Two screened cables, each anywhere from 6 to 8 mm across and about 40 N/mm stiff when squeezed, must have their bared braid pressed onto a flat earth strip, and stay pressed as the jackets creep. The cables lie 17.8 mm apart, either side of an M3 screw that can be backed out by 6 mm and still hold; with the strip's top as datum, the strip is 10 mm wide, and a shelf surface 0.5 mm lower, 1.2 mm thick, has a 3.5 x 2.4 mm slot centred 7.25 mm behind the screw. Installers lay the cables in from above and the side without taking anything off, the next pair's screw is 35.6 mm away, and 120,000 are needed a year.

Cables of different size rule out a shared rigid bar, so each side gets its own spring arch from one strip of hard 301 stainless, 0.5 mm thick. The middle is flat and is screwed hard onto the earth strip.

At rest, an arch leaves 4.35 mm between its upright and its curled toe. A 6 mm cable overlaps the toe by 1.1 mm and an 8 mm one by 3.4 mm. With an arch of about 28 N/mm in series with the cable, 16.5 N/mm, that gives 18 and 57 N, directed inwards and down onto the strip. The 8 mm case works the steel hard and needs testing.

Raised 6 mm, the toe stands 8.3 mm above the strip, so the thickest cable slips under it. The overall width of 26.1 mm leaves 9.5 mm between clamps to lay it in. A 3 mm wide key reaches into the shelf slot, even when raised, and stops the clamp turning with its screw. Bends have a 2 mm radius, four times the thickness.

CAD program (FreeCAD, mm):

```python
"""Screen clamp."""

from math import cos, tan
import FreeCAD as App
import Part
from FreeCAD import Vector

M3_CLOSE = 3.2
CLAMP_T = 0.5
CLAMP_W = 10
CLAMP_R = 2
ARCH_X, ARCH_H, ARCH_NIP, ARCH_END = (5.2, 16), 12, (8.5, 4.5), (12.5, 2.5)
KEY_W = 3
KEY_L = 7.5
KEY_Y = CLAMP_W / 2 + CLAMP_R + CLAMP_T / 2


def folded(normal, points, t, radius):
    """The section of a sheet whose middle follows the points, with this inside radius."""

    def left(direction):
        return normal.cross(direction) * (t / 2)

    edges = []
    at = points[0] + left((points[1] - points[0]).normalize())
    # out along one face of the sheet, and back along the other
    for side in (points, points[::-1]):
        for before, corner, after in zip(side, side[1:], side[2:]):
            into, out = (corner - before).normalize(), (after - corner).normalize()
            half = into.getAngle(out) / 2
            reach = (radius + t / 2) * tan(half)
            p = corner - into * reach + left(into)
            q = corner + out * reach + left(out)
            centre = corner + (out - into).normalize() * ((radius + t / 2) / cos(half))
            middle = centre + (corner - centre).normalize() * (p - centre).Length
            edges.append(Part.LineSegment(at, p).toShape())
            edges.append(Part.Arc(p, middle, q).toShape())
            at = q
        offset = left((side[-1] - side[-2]).normalize())
        p, q = side[-1] + offset, side[-1] - offset
        edges.append(Part.LineSegment(at, p).toShape())
        edges.append(Part.LineSegment(p, q).toShape())
        at = q
    return Part.Face(Part.Wire(edges))


mid = CLAMP_T / 2
arch = [(ARCH_X[0], mid), *[(x, ARCH_H) for x in ARCH_X], ARCH_NIP, ARCH_END]
clamp = folded(
    Vector(0, 1, 0),
    [Vector(x, -CLAMP_W / 2, z) for x, z in [(-x, z) for x, z in reversed(arch)] + arch],
    CLAMP_T,
    CLAMP_R,
).extrude(Vector(0, CLAMP_W, 0))

# the key runs in a slot of the shelf, and keeps the clamp square
key = folded(
    Vector(1, 0, 0),
    [Vector(-KEY_W / 2, y, z) for y, z in [(0, mid), (KEY_Y, mid), (KEY_Y, -KEY_L)]],
    CLAMP_T,
    CLAMP_R,
).extrude(Vector(KEY_W, 0, 0))

screw_hole = Part.makeCylinder(M3_CLOSE / 2, 4 * CLAMP_T, Vector(0, 0, -2 * CLAMP_T))

result = clamp.fuse(key).cut(screw_hole).removeSplitter()
Part.show(result)
```
